Please draw the seal between a robot arm's shoulder casting and its plastic side cover. It keeps out dust and splashes, and the covers come off often in rental service.

Datum is the shoulder axis. The joint's outline is a half circle of radius 71 mm above the axis, with straight sides down to 73 mm below it and lower corners of radius 44 mm. The casting's flat face ends there above and at the sides, and runs on past it round the lower corners and along the bottom. Inside the outline the casting's rim is at least 6.5 mm wide, with a boss of 11 mm diameter under each sleeve. A recess of 125 mm diameter about the axis cuts into the upper three bosses. The cover's rim stands 0.4 mm inside that outline and is 2.5 mm thick.

Five steel sleeves of 5.5 mm diameter, pressed into the cover, pass through the joint at (±66, 0), (0, 66) and (±54, −57) mm. They stop the cover 1.0 mm from the casting.

Two go into each arm: 800 a year.

The sleeves fix the gap at 1.0, so the seal's free thickness sets the squeeze. Closed-cell foam of 1.5 is pressed by a third: enough to follow a moulded rim, without pushing hard on the cover between its screws.

The outer edge follows the cover at 0.4 inside the joint's outline, so no foam stands out past the cover. The band is 5.1 wide. It lies on the casting's 6.5 rim all round and still covers the 2.5 plastic rim if the gasket is laid a little off.

At the screws that band would be cut through on its inner side, as the 5.5 holes reach further in than it does. A round pad leaves 2.5 of foam about each hole, trimmed at the outer edge to 1.85 or a little more. The bosses carry the pads, but at the upper three the recess leaves only 0.75 of foam pressed on the hole's inner side. There the 1.85 on the outer side keeps out splashes from the joint's edge, but not water that creeps under a screw's head and along its sleeve: that meets only the 0.75. This is too little to rely on, so the upper three screws must get nylon sealing washers under their heads. The holes fit the sleeves, which hold the gasket in place while the cover goes on.

It is laser cut from sheet. At 800 a year that needs no cutting die.

CAD program (FreeCAD, mm):

```python
"""Shoulder gasket."""

import math

import FreeCAD as App
import Part
from FreeCAD import Vector

GASKET = 1.5
LIMITER = {3: (3.2, 4.2), 4: (4.3, 5.5)}
CHEEK_R, CHEEK_LOW, CHEEK_CORNER = 71, 73, 44
CHEEK_SCREWS = [(66, 0), (0, 66), (-66, 0), (-54, -57), (54, -57)]


def cheek(inset=0):
    """Outline of the joint between casting and cover, moved in by the inset."""
    r, low = CHEEK_R - inset, inset - CHEEK_LOW
    corner = CHEEK_CORNER - inset
    x, y = r - corner, low + corner
    d = corner * math.sqrt(0.5)
    edges = [
        Part.LineSegment(Vector(-r, 0, 0), Vector(-r, y, 0)),
        Part.Arc(Vector(-r, y, 0), Vector(-x - d, y - d, 0), Vector(-x, low, 0)),
        Part.LineSegment(Vector(-x, low, 0), Vector(x, low, 0)),
        Part.Arc(Vector(x, low, 0), Vector(x + d, y - d, 0), Vector(r, y, 0)),
        Part.LineSegment(Vector(r, y, 0), Vector(r, 0, 0)),
        Part.Arc(Vector(r, 0, 0), Vector(0, r, 0), Vector(-r, 0, 0)),
    ]
    return Part.Face(Part.Wire([e.toShape() for e in edges]))


outer = cheek(0.4).extrude(Vector(0, 0, GASKET))
inner = cheek(5.5).extrude(Vector(0, 0, GASKET))
screws = [Vector(x, y, 0) for x, y in CHEEK_SCREWS]
hole = LIMITER[4][1]

# The opening leaves a ring of material around each screw
eyes = [Part.makeCylinder(hole / 2 + 2.5, GASKET, p) for p in screws]
holes = [Part.makeCylinder(hole / 2, GASKET, p) for p in screws]
opening = inner.cut(eyes)
seal = outer.cut(opening).cut(holes)

result = seal.removeSplitter()
Part.show(result)
```
